This part carries the gears that link the left and right suspension arms of a small rover, and it stops their swing at 30 degrees each way. From the gears' common apex, two coaxial half shafts run left and right, with 8 mm journals from 12 to 87 mm out; an upright idler shaft has its lower bearing's flange seat 17 mm below the apex and its upper one in a separate lid at 29.6 mm above; the three mitre gears are 32 mm across with backs 28 mm from the apex, and all bearings are 8 x 16 x 5 mm with an 18 x 1.1 mm flange. Each half shaft has a 4 mm cross pin, 47 mm out, standing 20 mm up from its axis, that must find a stop at 5 N m, and a 3 mm one, 23.5 mm out, through its gear's hub; each shaft also brings in 11.6 N m of bending, the supporting floor lies 21.8 mm below the apex, cross pins are pressed in with the shafts in place, and one housing a year is needed.

The bearings of both half shafts must share one line, so all four seats are in a single block of 6061 and are reamed 15.99 mm in one pass. The pairs stand about 53 mm apart, which turns 11.6 N m into about 220 N on each bearing.

The gear case is 39 mm wide with 2 mm side walls. Two lower arms, 24 mm wide, reach out to the outer bearings at 85.5 mm. Each arm holds an open bay in which the stop pin swings. The bay's edge lies 10 mm from the axis and 13.3 mm up, where the 4 mm pin meets it at exactly 30 degrees. The contact is 16.5 mm along the pin, so 5 N m gives 300 N.

Pressing a cross pin would load the bearings. Four 12 mm holes in the floor let an anvil back the shaft under each pin instead. Room corners have a 6.5 mm radius for a long cutter. Threads and dowel holes on top take the lid; eight threads below take the floor's screws.

The part in CadQuery (millimetres):

```python
"""Differential housing."""

import math
import cadquery as cq

ROCKER_SWING = 30
TAP_DRILL = {2: 1.6, 3: 2.5, 4: 3.3, 5: 4.2}
PITCH = {2: 0.4, 3: 0.5, 4: 0.7, 5: 0.8}
DOWEL_PRESS = 2.98
LID_THREAD = 5
CASE_THREAD = 6.8
F688_LIP = 1.1
F688_SEAT = 15.99
BODY_BOTTOM = -23
SHEET_T = 1.21  # thickness of the supporting floor
FLOOR = BODY_BOTTOM + SHEET_T
GEAR_MOUNT = 28
GEAR_PIN_AT = 23.5
SHIM_T = 0.5
CASE_INNER = GEAR_MOUNT + SHIM_T + F688_LIP  # apex to the three inner bearing faces
CASE_HALF, CASE_END, CASE_ROOM, CASE_FLOOR, CASE_R = 19.5, 36.6, 17.5, -17, 6.5  # gear case
ARM_HALF, ARM_END, ARM_BAY, ARM_BAY_END, ARM_FLOOR, ARM_R = 12, 85.5, 10, 78.5, -19.5, 6.5  # its two arms
FOOT_HEIGHT, FOOT_SCREW_X = 11, 15  # the feet at their ends
STOP_PIN_D = 4
STOP_PIN_Y = 47
ANVIL_HOLE = 12  # under each pin of the half shafts: an anvil backs the shaft while it is pressed, a punch drives it out; the chassis shuts them
ANVIL_HOLES = [(0, way * y) for way in (-1, 1) for y in (GEAR_PIN_AT - 0.5, STOP_PIN_Y)]
ARM_TOP = (ARM_BAY * math.cos(math.radians(ROCKER_SWING)) - STOP_PIN_D / 2) / math.sin(math.radians(ROCKER_SWING))  # the stop pin meets this edge
CASE_WALL_Y, CASE_SCREW_X = (CASE_INNER + CASE_END) / 2, 14
LID_SCREWS = [(x, y) for x in (-CASE_SCREW_X, CASE_SCREW_X) for y in (-CASE_WALL_Y, CASE_WALL_Y)]
LID_DOWELS = [(0, -CASE_WALL_Y), (0, CASE_WALL_Y)]
CASE_SCREWS = LID_SCREWS + [(x, y * (ARM_BAY_END + ARM_END) / 2) for x in (-FOOT_SCREW_X, FOOT_SCREW_X) for y in (-1, 1)]
LID_DOWEL_DEPTH = 8


def holes(body, plane, places, d, depth=None):
    """Round holes that run in against the plane's normal; without a depth they go right through."""
    return body.copyWorkplane(cq.Workplane(plane)).pushPoints(places).hole(d, depth)


def thread_depths(m, engaged):
    """Depths of the full thread and of the tap drill under a screw that enters so far."""
    return engaged + 2 * PITCH[m], engaged + 4 * PITCH[m]


def tapped(body, plane, places, m, engaged):
    thread, drill = thread_depths(m, engaged)
    body = holes(body, plane, places, m, thread)
    return holes(body, plane, places, TAP_DRILL[m], drill)


def case_block(height, feet=False):
    """The gear case and its two arms, above their feet or with them."""
    end = [(ARM_HALF, ARM_BAY_END), (CASE_HALF, ARM_BAY_END), (CASE_HALF, ARM_END)] if feet else [(ARM_HALF, ARM_END)]
    quarter = [(CASE_HALF, CASE_END), (ARM_HALF, CASE_END), *end]
    half = quarter + [(-x, y) for x, y in quarter[::-1]]
    corners = half + [(-x, -y) for x, y in half]
    return (
        cq.Workplane("XY", origin=(0, 0, FLOOR))
        .polyline(corners).close()
        .extrude(height)
        .edges("|Z")
        .filter(lambda e: abs(abs(e.Center().x) - ARM_HALF) < 0.01 and abs(e.Center().y) < ARM_END - 0.01)
        .fillet(CASE_R)
    )


def room(width, length, radius, y, floor):
    """A room with rounded corners, open at the top."""
    return (
        cq.Workplane("XY", origin=(0, y, floor))
        .box(width, length, CASE_INNER - floor, centered=(True, True, False))
        .edges("|Z").fillet(radius)
    )


housing = (
    case_block(ARM_TOP - FLOOR)
    .union(case_block(FOOT_HEIGHT, feet=True))
    .union(
        cq.Workplane("XY", origin=(0, 0, FLOOR))
        .box(2 * CASE_HALF, 2 * CASE_END, CASE_INNER - FLOOR, centered=(True, True, False))
    )
)

# The gears' room and the two bays in which the stop pins swing
housing = housing.cut(room(2 * CASE_ROOM, 2 * CASE_INNER, CASE_R, 0, CASE_FLOOR))
for way in (-1, 1):
    housing = housing.cut(
        room(2 * ARM_BAY, ARM_BAY_END - CASE_END, ARM_R, way * (CASE_END + ARM_BAY_END) / 2, ARM_FLOOR)
    )

housing = housing.cut(cq.Workplane("XZ").circle(F688_SEAT / 2).extrude(ARM_END + 1, both=True))

middle = cq.Plane.XY()
top = cq.Plane((0, 0, CASE_INNER), (1, 0, 0), (0, 0, 1))
bottom = cq.Plane((0, 0, FLOOR), (1, 0, 0), (0, 0, -1))  # seen from below, with x kept

housing = holes(housing, middle, [(0, 0)], F688_SEAT)
housing = holes(housing, middle, ANVIL_HOLES, ANVIL_HOLE)
housing = tapped(housing, top, LID_SCREWS, 3, LID_THREAD)
housing = holes(housing, top, LID_DOWELS, DOWEL_PRESS, LID_DOWEL_DEPTH)
housing = tapped(housing, bottom, CASE_SCREWS, 3, CASE_THREAD)

result = housing
```
